- Mounts a motor to its machine and holds the front bearing, with the brake inside. 400 a year.
- Datum: axis and rear joint; x across, y up, z rearward.
- Machine face at z -70: spigot 180 j6 x 4, four Ø14 holes on Ø215 at 45°. A pulley runs close to it.
- Bearing: Ø80 x 18, front side at z -58, 1.8 kN. A retaining plate, six M5 on radius 49, must clamp its outer ring.
- Shaft seal: Ø62 x 7, front at z -68; its grease must be refillable from outside.
- Brake: Ø126 to z -32, Ø82 to z -37. Its gap at z -26 must be gauged from outside.
- Front shield at z 0: spigot Ø179.96 x 4, sealed; Ø5 dowel, 5 proud, at (58, -84).
- Four M8 rods on Ø215 at 45° end here with nuts and Ø16 washers, 19 kN each.

Two flanges joined by a barrel, with a ribbed hub inside, suit a sand casting in A356 at this volume. The fits are turned afterwards.

The mounting flange is 11 thick and the rear one 9. The barrel between them has a radius of 93, so the corners stay open for spanners. At each rod the rear flange is turned flat, and the washer spreads 19 kN over 137 mm², about 140 MPa. As cast, A356 yields at about 85 MPa, and the washers would sink in and slacken the rods. The casting must therefore be heat-treated to T6, which yields at 165 MPa or more, before it is turned.

Bearing and seal seats are turned in one pass from the rear, so they run true to each other. The bearing's seat is 17.8 deep, so the ring stands 0.2 proud and the plate clamps it. Six ribs 8 wide carry the hub's load to the barrel. The brake's room is Ø165.

A 16 mm hole at z -32.5 reaches the brake's gap. An M18 x 1.5 port with a 5 mm passage feeds the room behind the seal. The face inside the spigot lies 2 mm back, clear of a pulley.

CAD program (CadQuery, mm):

```python
"""Stage housing."""

import math
import cadquery as cq

SIDE = 190
BEVEL = 19
BLEND = 13.5
SPIGOT_D, SPIGOT_H = 180, 4  # IM B5 flange FF215
BOLT_R, BOLT_HOLE = 107.5, 14  # IM B5 flange FF215
SPIGOT_J6 = 0.002
FLANGE_RECESS = 2  # the face inside the spigot and the seal lie behind the shoulder, so that a pulley runs clear
CORNERS = (45, 135, 225, 315)
SIXTHS = (30, 90, 150, 210, 270, 330)
STOCK = 2  # left on castings for machining
DRAFT, POCKET_DRAFT = 1, 1.5
LEAD_IN = 0.8
PLAY, SPIGOT_PLAY = 0.04, 0.12  # on the diameter: how far the front shield's spigot lies under 180, and its play in this housing
CLEAR = {2.5: 2.9, 3: 3.4, 4: 4.5, 5: 5.5, 6: 6.6, 8: 9}
PITCH = {2.5: 0.45, 3: 0.5, 4: 0.7, 5: 0.8, 6: 1, 8: 1.25, 12: 1.75}
GROOVE_W = 2.7
GROOVE_DEPTH = 1.5
DOWEL_D = 5
DOWEL_L = 14
DOWEL_IN = 9
DOWEL_SOCKET = (DOWEL_D + 0.1, DOWEL_L - DOWEL_IN + 1)  # blind like the seat, so that no dowel can walk out
STAGE_DOWEL_AT = (58, -84)
FRONT_BEARING = (40, 80, 18)
STAGE_SEAL = (40, 62, 7)
STAGE_L = 70
OUTPUT_FLANGE_T, OUTPUT_FLANGE_GROW, OUTPUT_FLANGE_BLEND = 11, 3, 1.2
STAGE_FLANGE_T, NUT_SEAT_R, NUT_SEAT_STOCK = 9, 95.5, 1.5  # the rear flange's corners are turned flat for the washers
BARREL_R = 93
RIDGE_W = 5
SPIGOT_BORE_R = 82
STAGE_WALL, STAGE_HUB_R, STAGE_ROOM_R, STAGE_RIB = 10, 55.5, 82.5, 8
FRONT_BEARING_X = -58
STAGE_HUB_X = FRONT_BEARING_X + FRONT_BEARING[2]
RETAINER_DRAW = 0.2  # the outer ring stands proud of the hub, so that the retainer clamps even the narrowest bearing
HUB_FACE_X = STAGE_HUB_X - RETAINER_DRAW
REGISTER_DEPTH, REGISTER_RING_R = 4.1, 86.5
PLUG_X, PLUG_D, PLUG_PITCH, PLUG_SEAT, PLUG_PORT_DEPTH = -56, 18, 1.5, 92.5, 16
PLUG_COLLAR_D = 23
PLUG_BOSS_D = 29
GREASE_X, GREASE_D, GREASE_ROOM_R = -60, 5, 35
ACCESS_X, ACCESS_ANGLE, ACCESS_D, ACCESS_SEAT, ACCESS_DEPTH = -32.5, 68, 16, 92.2, 13
RED_CAP_D = 20
RETAINER_SCREW_R = 49
ROD_D = 8


def polar(r, angle):
    return r * math.cos(math.radians(angle)), r * math.sin(math.radians(angle))


def circle_of(r, angles):
    return [polar(r, a) for a in angles]


def slope(length, angle=DRAFT):
    return length * math.tan(math.radians(angle))


def level(z):
    return cq.Workplane("XY", origin=(0, 0, z))


def square(grow=0.0):
    """The motor's bevelled square, larger all round by grow."""
    return (
        cq.Sketch()
        .rect(SIDE + 2 * grow, SIDE + 2 * grow)
        .vertices()
        .chamfer(BEVEL + grow * (2 - math.sqrt(2)))
        .reset()
        .vertices()
        .fillet(BLEND + grow)
        .reset()
    )


def turned(points):
    """A solid turned about the axis from (r, z) points."""
    return cq.Workplane("XZ").polyline(points).close().revolve(360, (0, 0), (0, 1))


def beyond(contour, z):
    """All that lies between a turned contour and the plane z, to cut away."""
    return turned([*contour, (contour[-1][0], z), (contour[0][0], z)])


def radial(angle, r, z):
    """A plane that looks outward from the axis, with its x along the axis."""
    return cq.Plane(origin=(*polar(r, angle), z), xDir=(0, 0, 1), normal=(*polar(1, angle), 0))


def tap_depths(d, engaged):
    """How deep the tap and the full drill go for a screw that reaches so far in."""
    return engaged + 1.6 * PITCH[d], engaged + 3.3 * PITCH[d]


def tapped(d, engaged):
    """A blind tapped hole from z = 0 downward, with the drill's point."""
    thread, drilled = tap_depths(d, engaged)
    core = (d - PITCH[d]) / 2
    return turned([(0, 1), (d / 2, 1), (d / 2, -thread), (core, -thread), (core, -drilled), (0, -drilled - slope(core, 20))])


def drilled_hole(d, depth):
    """A blind hole from z = 0 downward, with the drill's point."""
    return turned([(0, 1), (d / 2, 1), (d / 2, -depth), (0, -depth - slope(d / 2, 20))])


def pocket_section(inner, outer, rib, boss_r, boss_at, blend):
    """One pocket between two ribs, on the -x side of the axis."""
    x, y = polar(2 * outer, 30)
    return (
        cq.Sketch()
        .polygon([(-rib, 0), (-rib - x, y), (-rib - x, -y), (-rib, 0)])
        .circle(outer, mode="i")
        .circle(inner, mode="s")
        .push([boss_at])
        .circle(boss_r, mode="s")
        .reset()
        .vertices()
        .fillet(blend)
        .reset()
    )


def ribbed_room(inner, outer, rib, z, floor, boss_d):
    """Six cast pockets between a hub and its wall, narrowing from z to the floor."""
    d = slope(z - floor, POCKET_DRAFT)
    pockets = []
    for angle in range(0, 360, 60):
        boss_at = polar(outer + 2.5, 270 - angle)
        mouth = pocket_section(inner, outer, rib, boss_d / 2, boss_at, 4)
        end = pocket_section(inner + d, outer - d, rib + 2 * d, boss_d / 2 + d, boss_at, 4 - d)
        pocket = level(z).placeSketch(mouth, end.moved(cq.Location((0, 0, floor - z)))).loft(ruled=True)
        pockets.append(pocket.rotate((0, 0, 0), (0, 0, 1), angle - 180))
    return pockets


def flange_face(z, spigot_d):
    """The turned outside of a B5 flange whose face lies at z."""
    r = spigot_d / 2
    return [(r - LEAD_IN, z - SPIGOT_H), (r, z - SPIGOT_H + LEAD_IN), (r, z), (130, z)]


STAGE_SEAT_R, SEAL_SEAT_R = FRONT_BEARING[1] / 2, STAGE_SEAL[1] / 2
SEAL_X = FLANGE_RECESS - STAGE_L
STAGE_FRONT = flange_face(-STAGE_L, SPIGOT_D + SPIGOT_J6)
STAGE_FRONT_BORE = [(SPIGOT_BORE_R, -STAGE_L - SPIGOT_H), (SPIGOT_BORE_R, SEAL_X), (SEAL_SEAT_R + LEAD_IN, SEAL_X), (SEAL_SEAT_R - 1, SEAL_X + LEAD_IN + 1)]
REGISTER_R = (SPIGOT_D - PLAY + SPIGOT_PLAY) / 2
STAGE_REAR_BORE = [(REGISTER_R + LEAD_IN, 0), (REGISTER_R, -LEAD_IN), (REGISTER_R, -REGISTER_DEPTH), (STAGE_ROOM_R, -REGISTER_DEPTH), (STAGE_ROOM_R, HUB_FACE_X),
                   (STAGE_SEAT_R + LEAD_IN, HUB_FACE_X), (STAGE_SEAT_R, HUB_FACE_X - LEAD_IN), (STAGE_SEAT_R, FRONT_BEARING_X), (GREASE_ROOM_R, FRONT_BEARING_X),
                   (GREASE_ROOM_R, SEAL_X + STAGE_SEAL[2]), (SEAL_SEAT_R, SEAL_X + STAGE_SEAL[2]), (SEAL_SEAT_R, SEAL_X - 1)]
STAGE_WAIST = (OUTPUT_FLANGE_T - STAGE_L, -STAGE_FLANGE_T - NUT_SEAT_STOCK)
STAGE_TOP = -STAGE_L - STOCK
GREASE_DEPTH = PLUG_SEAT - GREASE_ROOM_R + 1
RETAINER_SCREW_IN = 8


def stage_waist():
    """The barrel between the two flanges, with its ridges and the plug's boss."""
    front, rear = STAGE_WAIST
    barrel = (
        turned([(0, front), (BARREL_R + 3.5, front), (BARREL_R, front + 0.5), (BARREL_R, rear - 1.2), (BARREL_R + 1.2, rear), (0, rear)])
        .edges(cq.selectors.NearestToPointSelector((0, 0, front + 0.5)))
        .fillet(3)
    )
    ridges = level(front).rect(SIDE - 0.4, RIDGE_W).extrude(rear - front).edges("|Z").fillet(1.5)
    boss = cq.Workplane(radial(90, BARREL_R - 4, PLUG_X)).circle(PLUG_BOSS_D / 2).extrude(6.5)
    return barrel.union(ridges).union(boss)


def stage_casting(waist):
    front, rear = STAGE_WAIST
    bore, seat, step, hub = SEAL_SEAT_R - STOCK - 0.5, STAGE_SEAT_R - STOCK, FRONT_BEARING_X + STOCK, STAGE_HUB_X + STOCK
    casting = (
        level(STAGE_TOP)
        .placeSketch(square(OUTPUT_FLANGE_GROW))
        .extrude(front - STAGE_TOP, taper=DRAFT)
        .faces(">Z")
        .edges()
        .fillet(OUTPUT_FLANGE_BLEND)
        .union(level(rear).placeSketch(square()).extrude(STOCK - rear, taper=DRAFT))
        .union(waist)
        .union(turned([(SPIGOT_BORE_R - STOCK - 0.2, STAGE_TOP), (SPIGOT_BORE_R - STOCK, STAGE_TOP - SPIGOT_H), (SPIGOT_D / 2 + STOCK, STAGE_TOP - SPIGOT_H), (SPIGOT_D / 2 + STOCK + 0.2, STAGE_TOP)]))
        .cut(turned([(0, STAGE_TOP), (bore, STAGE_TOP), (bore + 0.5, step), (seat - 0.5, step), (seat, hub), (STAGE_ROOM_R + 0.3, hub), (STAGE_ROOM_R + 1.4, STOCK), (0, STOCK)]))
    )
    for pocket in ribbed_room(STAGE_HUB_R, STAGE_ROOM_R - 0.5, STAGE_RIB, hub, STAGE_WALL - STAGE_L, PLUG_BOSS_D):
        casting = casting.cut(pocket)
    return casting


housing = (
    stage_casting(stage_waist())
    .cut(beyond([(0, STAGE_FRONT_BORE[-1][1]), *STAGE_FRONT_BORE[::-1], *STAGE_FRONT], -100))
    .cut(beyond([(130, 0), *STAGE_REAR_BORE, (0, SEAL_X - 1)], 20))
    .cut(level(-STAGE_FLANGE_T).circle(130).circle(NUT_SEAT_R).extrude(-2 * NUT_SEAT_STOCK))
    .cut(
        level(-REGISTER_DEPTH)
        .circle(REGISTER_RING_R + GROOVE_W / 2)
        .circle(REGISTER_RING_R - GROOVE_W / 2)
        .extrude(REGISTER_DEPTH - SPIGOT_H - GROOVE_DEPTH)
    )
    .cut(level(-STAGE_L).pushPoints(circle_of(BOLT_R, CORNERS)).circle(BOLT_HOLE / 2).extrude(OUTPUT_FLANGE_T + 1))
    .cut(level(0).pushPoints(circle_of(BOLT_R, CORNERS)).circle(CLEAR[ROD_D] / 2).extrude(-STAGE_FLANGE_T - 1))
    .cut(drilled_hole(*DOWEL_SOCKET).translate((*STAGE_DOWEL_AT, 0)))
)
for x, y in circle_of(RETAINER_SCREW_R, SIXTHS):
    housing = housing.cut(tapped(5, RETAINER_SCREW_IN).translate((x, y, HUB_FACE_X)))

# filler for the grease that the seal's lip runs in, with a passage to the room between seal and bearing
plug = radial(90, PLUG_SEAT, PLUG_X)
passage = drilled_hole(GREASE_D, GREASE_DEPTH).val().moved(cq.Location(radial(90, PLUG_SEAT, GREASE_X)))
housing = (
    housing
    .cut(cq.Workplane(plug).circle(PLUG_COLLAR_D / 2 + 0.5).extrude(6))
    .cut(cq.Workplane(plug).circle(PLUG_D / 2).extrude(-(PLUG_PORT_DEPTH - 3)))
    .cut(cq.Workplane(plug).circle((PLUG_D - PLUG_PITCH) / 2).extrude(-PLUG_PORT_DEPTH))
    .cut(cq.Workplane(obj=passage))
)

# way for a feeler gauge to the brake's gap
access = radial(ACCESS_ANGLE, ACCESS_SEAT, ACCESS_X)
housing = (
    housing
    .cut(cq.Workplane(access).circle(RED_CAP_D / 2 + 0.5).extrude(3))
    .cut(cq.Workplane(access).circle(ACCESS_D / 2).extrude(-ACCESS_DEPTH))
)

result = housing
```
